A pair of these carries the data case of a survey catamaran, bridging its two crossbars. Four a year.

Take the forward crossbar's bolt as zero and measure aft:

- Crossbars: 30 mm wide flat tops, at 0 and 735 mm, each with a vertical M8 bolt.
- Case: stands on top, held by M5 x 16 screws from inside at 378 and 638 mm. The case floor takes up 10 mm of each screw.

Case and contents weigh 3 kg. The case stands off centre, so count on 17 N for the more loaded of the two, and three times that when the boat is set down hard. Nobody lifts the boat by this part. Salt spray all day. A strap goes under it and round the case, so keep the underside flat.

With 17 N to carry over 735 mm, a stock flat bar is enough: 25 x 6 mm aluminium 6063-T6, sawn, drilled and left bare, since the alloy stands spray. It needs no bends or welds, and its flat underside suits the strap.

The bar is 769 mm long, which leaves 17 mm beyond the centre of each M8 hole. Those holes are 8.5 mm. The two M5 holes are tapped straight into the bar; its 6 mm thickness uses all the screw left after the case floor, so no nuts are needed underneath. The screws are stainless, and in salt spray they would corrode the bare aluminium threads and seize, so fit them with a thread locker that also insulates.

The greatest moment is at the forward case screw, about 2.0 N m. Through the tapped hole the section modulus is 20 × 6² / 6 = 120 mm³, giving 17 MPa, or 50 MPa in a hard landing. That is well inside the alloy's strength.

It sags about 3 mm before the case's own stiffness helps. I accept that for a case, but it makes the bar a poor handle.

The part in FreeCAD (millimetres):

```python
"""Rail. x runs aft, with the forward crossbar's bolt at x = 222; the underside is z = 0."""

import FreeCAD as App
import Part
from FreeCAD import Vector

CLEAR = {2.5: 2.9, 3: 3.4, 4: 4.5, 5: 5.5, 6: 6.6, 8: 8.5}  # clearance holes, by thread
FORE_X, AFT_X = 222, 957
BAR_PITCH = 30
RAIL_YS, RAIL_W, RAIL_T, RAIL_OVER = (-BAR_PITCH, 6 * BAR_PITCH), 25, 6, 17
CASE_X = 730
CASE_Y = 90
CASE_SCREWS = [(x, y - CASE_Y) for x in (-130, 130) for y in RAIL_YS]


def holes(d, spots, top, deep):
    """Round holes to cut from the part, from top down."""
    return [Part.makeCylinder(d / 2, deep, Vector(x, y, top - deep)) for x, y in spots]


def block(x0, x1, y0, y1, z0, z1):
    return Part.makeBox(x1 - x0, y1 - y0, z1 - z0, Vector(x0, y0, z0))


def rail_screws():
    return [(CASE_X + x, 0) for x in sorted({x for x, _ in CASE_SCREWS})]


rail = block(FORE_X - RAIL_OVER, AFT_X + RAIL_OVER, -RAIL_W / 2, RAIL_W / 2, 0, RAIL_T)
rail = rail.cut(holes(CLEAR[8], [(FORE_X, 0), (AFT_X, 0)], RAIL_T, RAIL_T))
rail = rail.cut(holes(5, rail_screws(), RAIL_T, RAIL_T))

result = rail
Part.show(result)
```
